The battery of a stacker is lifted in and out over the side of its bay. Along each side the bay needs a stout upper edge that takes knocks and leaning hands in place of the painted body. Distances run forward from the truck's rear datum, heights from the floor, sideways from the centre plane.

- Body side: its top falls from 995 at 425 to 946 at 975. The edge must stand at least 20 above it, except within 15 of its ends.
- Fixing: two M6 threaded bosses on the body's inside, at 480 and 920, height 918. Their faces lie 420 from the centre plane.
- A lid below, 390 to each side, must lift out freely.
- A deck ends at 450, its top at 976.
- When the mast tilts back, a lift cylinder comes to 1,006.
- Hand load 500 N, sideways at the top.
- 300 a year.

Knocks from a battery call for solid steel, so this rail is a 20 mm S235 plate on edge, laser-cut, drilled and milled round its edges. A folded sheet would dent. It is screwed on, so a battered one can be changed.

- On the bosses it fills the space from 420 to 400 off the centre plane, and leaves 10 mm beside the lid. The heads of the M6 cap screws stand 6 mm proud, so the lid lifts past them with 4 mm to spare.
- The top falls from 1,022 to 978. Between its ends, which are rounded to 15 mm for hands, it stays more than 25 mm above the body's side. The laser leaves the plate's edges square and sharp, which could cut a leaning hand, so they are milled to a 2 mm radius before the rail is painted. That leaves 16 mm of flat along the top. The cutter follows the whole outline on both faces; the lower corner of the rear end is rounded to 5 mm, so that it runs on round there too.
- The rear end is notched round the deck: it starts at height 979, 3 mm above the deck, and drops to full depth only at 455, 5 mm in front of it. The 10 mm radius in the notch's corner comes closest, 1.4 mm from the deck's upper edge.
- The front ends at 975, 31 mm short of the tilted cylinder.
- Two 6.6 mm holes take the M6 screws. A push of 500 N at the top of the rear end acts about 100 mm above them, and the rear screw has to take nearly all of the 50 N·m. Prying on a 20 mm boss, that pulls it with about 5 kN.

The model, in FreeCAD:

```python
"""Bay rail.

y runs forward from the truck's rear datum and z up from the floor; x = 0 is the right rail's inner face, 400 from the centre plane.
"""

import math

import FreeCAD as App
import Part
from FreeCAD import Vector

CLEAR = {3: 3.4, 4: 4.5, 5: 5.5, 6: 6.6, 8: 9, 12: 13.5, 16: 17, 20: 22}
BODY_TOP = 970
RAIL, RAIL_Y, RAIL_Z, RAIL_FOOT = 20, (420, 975), (1022, 978), 895
RAIL_SCREWS = [(480, 918), (920, 918)]  # into bosses inside the side plates
RAIL_EDGE = 2  # radius for leaning hands; the laser leaves the edges sharp
TOP_DECK = 6
PLINTH_Z = BODY_TOP + TOP_DECK


def outline(*corners):
    """A face at x = 0 through corners (y, z, radius), each one rounded."""
    points = [Vector(0, y, z) for y, z, r in corners]
    arcs = []
    for i, (y, z, r) in enumerate(corners):
        p = points[i]
        back = (points[i - 1] - p).normalize()
        ahead = (points[(i + 1) % len(points)] - p).normalize()
        half = back.getAngle(ahead) / 2
        reach = r / math.tan(half)
        middle = p + (back + ahead).normalize() * (r / math.sin(half) - r)
        arcs.append((p + back * reach, middle, p + ahead * reach))
    edges = []
    for i, arc in enumerate(arcs):
        edges.append(Part.LineSegment(arcs[i - 1][2], arc[0]).toShape())
        edges.append(Part.Arc(*arc).toShape())
    return Part.Face(Part.Wire(edges))


rail = outline(
    (RAIL_Y[0] + 35, RAIL_FOOT, 10),
    (RAIL_Y[1], RAIL_FOOT, 10),
    (RAIL_Y[1], RAIL_Z[1], 15),
    (RAIL_Y[0], RAIL_Z[0], 15),
    (RAIL_Y[0], PLINTH_Z + 3, 5),
    (RAIL_Y[0] + 35, PLINTH_Z + 3, 10),
).extrude(Vector(RAIL, 0, 0))
rail = rail.makeFillet(RAIL_EDGE, [e for e in rail.Edges if e.BoundBox.XLength < 0.01])
for y, z in RAIL_SCREWS:
    rail = rail.cut(Part.makeCylinder(CLEAR[6] / 2, RAIL + 2, Vector(-1, y, z), Vector(1, 0, 0)))

result = rail
Part.show(result)
```
